Under the shaken top of a bowl feeder's drive hangs a laminated armature, 96 mm long, 40 mm high and 16 mm thick, and this part holds it there against a magnet's pull of up to 520 N, 100 times a second. From the armature's middle, the top's machined pad lies 49 mm up, is 59 × 26 mm, and has on its long centre line, evenly about its middle, two holes for M10 screws 28 mm apart that reach 18 mm below it; the armature's back must lie flat against the part, on a plane 0.5 mm inside the pad's front edge. Three go into each of 100 drives a year, and the armature must never shift, since its air gap is 1.1 mm.

A stiff, plain block does this best. It is mild steel flat bar, faced to 106 × 25 × 69 mm. Steel lets the armature be welded straight to its front, and the block is 5 mm longer than the armature at each end, to leave a land for the weld. Its lower edge ends level with the armature's.

The pull acts 49 mm below the pad, so it tries to tip the block with 520 × 0.049 = 25 N m. The two screws lie in the middle of the 25 mm thickness, 12.5 mm from the edge it would tip about. That adds about 1 kN to each, which a tightened M10 holds easily.

The threads are 21 mm deep, 3 mm more than the screws reach. The block is painted after welding, with its mating faces masked.

The part in CadQuery (millimetres):

```python
"""Armature block. Its origin is the middle of the magnet's pole face, 9.1 in front of the armature's middle; y points the way the magnet pulls, z up."""

import cadquery as cq

PITCH = {3: 0.5, 4: 0.7, 5: 0.8, 6: 1, 8: 1.25, 10: 1.5, 12: 1.75}
TAP_DRILL = {3: 2.5, 4: 3.3, 5: 4.2, 6: 5, 8: 6.8, 10: 8.5, 12: 10.2}
RUN_ON = 3  # pitches by which a blind core hole is deeper than its thread
LEG_Z, LEG_L = 80, 500
DECK_Z = LEG_Z + LEG_L
DECK_T = 8
DECK_TOP = DECK_Z + DECK_T
BASE_T = 15
BASE_TOP = DECK_TOP + BASE_T
SPACER_H = 29
DRIVE_PLATE_T = 20
DRIVE_Z = BASE_TOP + SPACER_H + DRIVE_PLATE_T
DRIVE_H = 228
SPIGOT_H = 4
SEAT_Z = DRIVE_Z + DRIVE_H - SPIGOT_H
TOP_T = 24
MAGNET_Z = 803
WELD_LAND = 5
BOWL_MAGNET = dict(leg=32, gap=1.1, roof=SEAT_Z - TOP_T - MAGNET_Z, high=69, screw=10, span=28)


def holes(body, places, diameter, depth):
    """Holes that run against the z of each place."""
    return body.cut(cq.Workplane("XY").pushPoints(places).circle(diameter / 2).extrude(-depth))


def tapped(body, places, size, depth):
    """Blind tapped holes: the thread, and the core hole beyond it."""
    body = holes(body, places, size, depth)
    return holes(body, places, TAP_DRILL[size], depth + RUN_ON * PITCH[size])


def armature_screws(leg, gap, roof, screw, span):
    """On top of the armature block."""
    return [(s * span / 2, -gap - leg / 2 - 1.25 * screw, roof) for s in (-1, 1)]


def keeper_block_plan(leg, gap, screw):
    """x and y, from and to."""
    face = -gap - leg / 2
    return -1.5 * leg - WELD_LAND, 1.5 * leg + WELD_LAND, face - 2.5 * screw, face


def make_keeper_block(leg, gap, roof, high, screw, span):
    x0, x1, y0, y1 = keeper_block_plan(leg, gap, screw)
    carrier = (
        cq.Workplane("XY", origin=(x0, y0, roof - high))
        .box(x1 - x0, y1 - y0, high, centered=False)
    )
    return tapped(carrier, armature_screws(leg, gap, roof, screw, span), screw, 2 * screw + 1)


result = make_keeper_block(**BOWL_MAGNET)
```
